Under each leg of a robot's push handle, a 22 mm stainless tube with a 2 mm wall, sits a piece that joins the leg to two round stainless posts of 20 mm. The posts' axes meet the joint plane 80 mm apart along the leg and lean 27° from square to it, the grip lies 145 mm beyond the upper post, and each leg takes 200 N there; a plastic console lies 2 mm under the joint plane and must not be touched. Two go into each machine, so 3,000 a year, for use with wet hands and disinfectant.

Joining a tube directly to two slanting posts would need a saddle cut on each. A flat plate between them turns every joint into a simple weld on a flat face, and the posts need only a straight mitre. It is 304 like its neighbours, laser cut, 4 mm thick, and coated with the handle.

At 40 mm wide it leaves 9 mm beside the tube and 10 mm beside the posts for the welds. Cut at 27°, a post is 22.5 mm long on the plate. With 120 mm of length and the posts 20 mm from the ends, about 9 mm remains there too. The corners are rounded to 10 mm for the hands.

The plate must not carry the bending alone: 200 × 145 = 29,000 N mm would give 270 MPa in it. The tube is therefore welded along its whole length and takes that load at about 50 MPa.

The model, in CadQuery:

```python
"""Handle foot."""

import cadquery as cq

FOOT = (40, 120, 4)

result = (
    cq.Workplane("XY")
    .box(*FOOT, centered=(True, True, False))
    .edges("|Z")
    .fillet(10)
    .translate((0, -FOOT[1] / 2, 0))
)
```
